- Passes a brake's torque, up to 2.2 N m, from a floating friction disc to a motor shaft. The disc must slide freely along it.
- Shaft seat: diameter 13.02, running 8.6 mm rearward from a shoulder, which is the datum. A 4 x 4 x 8 key with round ends stands 1.5 mm proud.
- Disc: phenolic, with a centre 28 mm outside, of which 1.4 mm of wall must remain. It lies from 3.8 to 8.7 mm and is pushed on from the rear, by hand and partly by feel. Its bore will be moulded to suit this part.
- A plate with a 14 mm bore stands across the shaft at 9.0 mm and must not be touched.
- The hub is already on the shaft when that passes through a 28.4 mm bore.
- Dry, with lining dust. 20,000 a year.

Phenolic is the weak partner, so the load is spread over twelve trapezoid teeth, 3.2 mm wide at the root and 2 mm at the tip. At a mean radius of 11.15 mm, 2.2 N m is 197 N; over twelve flanks about 1.1 mm high and 3 mm long that is some 5 MPa.

The tips stand at radius 11.8, which leaves the disc its wall and passes the 28.4 mm bore easily. The hub is 8 mm long and ends 1 mm short of the plate.

Teeth, keyway and lead-in all lie along the axis, so one pressing forms them and sintering hardens the shape; the bore is then ground to 13 mm for a press fit. The keyway reaches radius 8.3, 0.3 mm over the key, under a tooth where the wall is thickest.

At the rear the teeth are bevelled over 0.6 mm, so the disc finds them. The bevel ends in a small flat, which spares the press punch a feather edge.

CAD program (build123d, mm):

```python
"""Brake hub."""

import math
from build123d import *

SPLINES, SPLINE_R, SPLINE_W = 12, (10.5, 11.8), (3.2, 2)
SPLINE_LEAD = 0.6
HUB_L = 8
HUB_BORE_D = 13
KEY_W = 4
HUB_KEYWAY_DEPTH = 1.8
KEY_FIT = 0.02


def polar(r, a):
    return r * math.cos(math.radians(a)), r * math.sin(math.radians(a))


def corners(sketch, points):
    return [v for v in sketch.vertices() if any(math.dist((v.X, v.Y), p[:2]) < 1e-4 for p in points)]


def section(*points):
    """A half section (radius, z) to revolve; a third number rounds that corner."""
    with BuildSketch(Plane.XZ) as sketch:
        Polygon(*[p[:2] for p in points], align=None)
        for radius in sorted({p[2] for p in points if len(p) > 2}):
            fillet(corners(sketch, [p for p in points if p[2:] == (radius,)]), radius)
    return sketch.sketch


def rounded(points, z=0):
    """A flat outline (x, y) at height z; a third number rounds that corner."""
    with BuildSketch(Plane.XY.offset(z)) as sketch:
        Polygon(*[p[:2] for p in points], align=None)
        for radius in sorted({p[2] for p in points if len(p) > 2}):
            fillet(corners(sketch, [p for p in points if p[2:] == (radius,)]), radius)
    return sketch.sketch


def turned(points, count):
    """The points of one pitch, repeated round the axis."""
    return [(*polar(math.hypot(p[0], p[1]), math.degrees(math.atan2(p[1], p[0])) + 360 * k / count), *p[2:]) for k in range(count) for p in points]


def spline_outline(play=0, room=0):
    """Trapezoid teeth; play moves each flank sideways, and room moves tips and roots outward."""
    root, tip = (r + room for r in SPLINE_R)
    lean = (SPLINE_W[0] - SPLINE_W[1]) / 2 / (SPLINE_R[1] - SPLINE_R[0])
    wide, narrow = (w / 2 + play - room * lean for w in SPLINE_W)
    foot = root - SPLINE_W[0] ** 2 / 8 / SPLINE_R[0]
    return turned([(foot, -wide, 0.3), (tip, -narrow, 0.3), (tip, narrow, 0.3), (foot, wide, 0.3)], SPLINES)


def hub_bore(stock=0):
    with BuildSketch() as bore:
        Circle(HUB_BORE_D / 2 - stock)
        Rectangle(KEY_W + 3 * KEY_FIT, HUB_BORE_D / 2 + HUB_KEYWAY_DEPTH, align=(Align.CENTER, Align.MIN))
        fillet(bore.vertices().group_by(Axis.Y)[-1], 0.2)
    return bore.sketch


def hub_lead_in():
    """The ring that is missing from the teeth's rear ends; it ends in a flat, which spares the punch a feather edge."""
    root, tip = SPLINE_R
    return section((root + 0.1, HUB_L), (tip - 0.3, HUB_L - SPLINE_LEAD), (tip + 1, HUB_L - SPLINE_LEAD), (tip + 1, HUB_L))


with BuildPart() as hub:
    extrude(rounded(spline_outline()), HUB_L, dir=(0, 0, 1))
    extrude(hub_bore(), HUB_L, dir=(0, 0, 1), mode=Mode.SUBTRACT)
    revolve(hub_lead_in(), Axis.Z, mode=Mode.SUBTRACT)

result = hub.part
```
